A tiny motor drives a toy's gear train, and this pinion is the first gear. It is fitted at the factory, 60,000 a year.
- Motor shaft: 0.8 mm in diameter, standing 3 mm out of the motor's face.
- Mating wheel: 40 teeth, module 0.4, 20° pressure angle, profile shift -0.4 modules, 16.6 mm over the tips. Its axis is 9.6 mm from the shaft, and its teeth lie 1.2 to 2.8 mm from the motor's face.
- Reduction: 5 to 1.
- Torque: 0.04 mN m at 9,000 rpm, 0.13 mN m at stall.
- It must stay on the shaft without glue and run quietly in light grease.

A 5 to 1 reduction against 40 teeth gives 8 teeth at module 0.4. Tooth force is tiny, 0.13/1.6 = 0.08 N at stall, so the choice rests on the grip and the tooth form. Nylon, injection moulded, has enough give to be pressed on: the bore is 0.77 mm on the 0.8 mm shaft.

With so few teeth the roots would be thin, so the profile is shifted out by 0.4 modules, which answers the wheel's shift and keeps the 9.6 mm centres. The wheel's tips reach to 9.6 - 8.3 = 1.3 mm from the shaft's axis. I cut the roots to a radius of 1.2 mm, deeper than standard, for 0.1 mm of clearance. That still leaves 0.8 mm of nylon round the bore.

The pinion is 2.5 mm long. Set 0.5 mm off the motor, it ends flush with the shaft and covers the wheel's whole width.

The part in CadQuery (millimetres):

```python
"""Motor pinion; z runs out along the shaft, from 0.5 mm off the motor's face."""

from math import acos, cos, degrees, pi, radians, sin, tan
import cadquery as cq

MOTOR_MESH = (0.4, 8, 40)
SHIFT, BACKLASH, FINE_ADDENDUM = 0.3, 0.3, 1.15  # in modules; the mating wheel has long teeth, and this pinion deep roots
MOTOR_SHAFT_D = 0.8


def polar(origin, length, angle):
    return origin[0] + length * cos(radians(angle)), origin[1] + length * sin(radians(angle))


def gear(module, teeth, shift, dedendum=1.25):
    """An involute outline of 20 degrees with its first tooth on +x."""
    pitch = module * teeth / 2
    base = pitch * cos(radians(20))
    addendum = 0.85 if teeth < 14 else 1
    root, tip = pitch + module * (shift - dedendum), pitch + module * (shift + addendum)

    def involute(radius):
        angle = acos(min(base / radius, 1))
        return tan(angle) - angle

    def flank(radius, middle, side):
        half = module * (pi / 2 + 2 * shift * tan(radians(20)) - BACKLASH / 2) / (2 * pitch)
        return polar((0, 0), radius, middle + side * degrees(half + involute(pitch) - involute(radius)))

    halfway = (base + tip) / 2
    outline = cq.Workplane("XY").moveTo(*flank(root, 0, -1))
    for k in range(teeth):
        middle = 360 * k / teeth
        if k:
            outline = outline.lineTo(*flank(root, middle, -1))
        outline = (
            outline.lineTo(*flank(base, middle, -1))
            .threePointArc(flank(halfway, middle, -1), flank(tip, middle, -1))
            .lineTo(*flank(tip, middle, 1))
            .threePointArc(flank(halfway, middle, 1), flank(base, middle, 1))
            .lineTo(*flank(root, middle, 1))
        )
    return outline.close()


def make_motor_pinion():
    return (
        gear(*MOTOR_MESH[:2], SHIFT + 0.1, dedendum=FINE_ADDENDUM + 0.25)
        .extrude(2.5)
        .faces(">Z")
        .workplane(origin=(0, 0, 0))
        .hole(MOTOR_SHAFT_D - 0.03)
    )


result = make_motor_pinion()
```
